A drone's camera cradle rides on soft bushes so that rotor vibration doesn't reach the picture. Each pivot needs a bracket that ties its bushes to the deck.

- Two flanged gel bushes enter from opposite sides. Each has an 11.25 mm neck, 3.8 mm long, and a 13 mm flange that rests on the bracket's side.
- The pivot axis is horizontal and 9 mm above the deck.
- The deck is 3.5 mm thick, with M3 threads 11.5 mm before and behind the axis. Cap screws 8 mm long, with heads 5.5 mm across, must not come out underneath.
- The cradle passes overhead: stay below 18 mm.
- Worst load: 40 N in any direction across the axis.
- 240 a year, outdoors.

The two necks take up 7.6 mm, so I make the lug 8 mm wide and the bushes don't meet in the middle. The bore is 11 mm, which squeezes the necks by 0.25 mm so that they grip, with a 0.3 mm chamfer so that its edge doesn't cut the gel. A round head of 14 mm leaves 1.5 mm around the bore and gives the flanges a seat. Its top is 16 mm above the deck.

That ring looks thin, but 40 N upward on its two sides is only 40 / (2 × 1.5 × 8) = 1.7 MPa of direct pull. In 7075-T6 it could be thinner; the flanges' seat would then suffer.

The foot is 29 mm long and 5 mm thick. An 8 mm screw then reaches 3 mm into the 3.5 mm deck and stays inside it. Between head and foot runs a fillet of 1.75 mm, which ends just where the screw heads begin. The profile is milled with the lug lying on its side, and the screw holes are drilled afterwards in a jig.

The part in OpenSCAD (millimetres):

```openscad
// Lug. Lies on its side: x along the foot, y up, z along the pivot.

$fn = 96;

M3_CLEAR = 3.4;
LUG_H = 9;
LUG_W = 8;
LUG_D = 14;
LUG_BORE = 11;
LUG_FOOT_L = 29;
LUG_FOOT_H = 5;
LUG_SCREW = 11.5;
LUG_FILLET = 1.75;
BORE_CHAMFER = 0.3;
eps = 0.01;

module profile() {
    difference() {
        // Round the inner corners between foot and barrel
        offset(r = -LUG_FILLET) offset(delta = LUG_FILLET) union() {
            translate([-LUG_FOOT_L / 2, 0]) square([LUG_FOOT_L, LUG_FOOT_H]);
            translate([-LUG_D / 2, 0]) square([LUG_D, LUG_H]);
            translate([0, LUG_H]) circle(d = LUG_D);
        }
        translate([0, LUG_H]) circle(d = LUG_BORE);
    }
}

module bore_chamfer() {
    translate([0, LUG_H, LUG_W / 2 - BORE_CHAMFER - eps])
        cylinder(
            h = BORE_CHAMFER + 2 * eps,
            r1 = LUG_BORE / 2 - eps,
            r2 = LUG_BORE / 2 + BORE_CHAMFER + eps
        );
}

module lug() {
    difference() {
        linear_extrude(height = LUG_W, center = true) profile();

        // Chamfer both ends of the bore
        bore_chamfer();
        mirror([0, 0, 1]) bore_chamfer();

        // Screw holes through the foot
        for (x = [-LUG_SCREW, LUG_SCREW])
            translate([x, -eps, 0])
                rotate([-90, 0, 0])
                    cylinder(h = LUG_FOOT_H + 2 * eps, d = M3_CLEAR);
    }
}

lug();
```
